- One bar of a finger linkage on a hand exoskeleton. It swings on a fixed bracket, steers a middle link and drives a small rod with its overhanging end.
- Three 3 mm steel dowels, each held tight in its neighbour's fork; the bar must turn freely on all of them.
- Dowel centres from the bracket's dowel: middle link (−57, 17.5), rod (−72.5, 22).
- All three forks are 4.6 mm wide and lie in one plane.
- Worst load: a 50 N push on the fingertip puts up to 250 N on the rod's dowel, across the bar.
- Slow swings, indoors, no lubrication.
- 60 a year.

The three dowels lie within 0.2 mm of one line, so a straight flat bar does the job. I mill it from 4 mm polycarbonate sheet, which leaves 0.6 mm of play in each fork and covers scatter in the sheet's thickness.

The rod's end overhangs the middle dowel by 16.1 mm, so the bending peaks there: 250 × 16.1 = 4.0 N m. The outline therefore swells to 12 mm across at that dowel and tapers to 7 mm at both ends. With the hole taken out, the section modulus is 94 mm³ and the stress 43 MPa. That is below polycarbonate's yield of about 60 for a rare push.

The holes are reamed to 3.05 mm, free on a 3 mm dowel, with a 0.3 mm lead-in on one face. Everything is cut from that face in one clamping.

The model, in CadQuery:

```python
"""Guide link. The origin is not the bracket's dowel: that stands at GUIDE_ROOT, (-4.5, -22)."""

import math
import cadquery as cq

GUIDE_T = 4
EDGE = 0.3
LEAD = 0.5
PIN_HOLE = 3.05
PIN_HUB_R = 4
GUIDE_ROOT = (-4.5, -22)
GUIDE_TIP = (-61.5, -4.5)
ROD_CRANK = (-77, 0)
GUIDE_HUB_R = 6


def hub(at, r):
    """A circle that the outline runs round."""
    return complex(*at), r


def turn(radians):
    return complex(math.cos(radians), math.sin(radians))


def xy(p):
    return p.real, p.imag


def outline(items):
    """The closed profile of the tangents from each hub to the next."""
    runs = []
    for (a, ra), (b, rb) in zip(items, items[1:] + items[:1]):
        way = (b - a) / abs(b - a) * turn(math.asin((ra - rb) / abs(b - a)))
        runs.append((a - 1j * way * ra, b - 1j * way * rb))
    profile = cq.Workplane("XY").moveTo(*xy(runs[0][0]))
    for (_, b), (c, _) in zip(runs, runs[1:] + runs[:1]):
        profile = profile.lineTo(*xy(b)).tangentArcPoint(xy(c), relative=False)
    return profile.close()


# Straight, and widest at the middle link's pin, which its crank overhangs
face = outline([
    hub(GUIDE_ROOT, PIN_HUB_R - LEAD),
    hub(GUIDE_TIP, GUIDE_HUB_R),
    hub(ROD_CRANK, PIN_HUB_R - LEAD),
    hub(GUIDE_TIP, GUIDE_HUB_R),
])

result = (
    face.extrude(GUIDE_T)
    .faces(">Z")
    .workplane(origin=(0, 0, 0))
    .pushPoints([GUIDE_ROOT, GUIDE_TIP, ROD_CRANK])
    .cskHole(PIN_HOLE, PIN_HOLE + 2 * EDGE, 90)
)
```
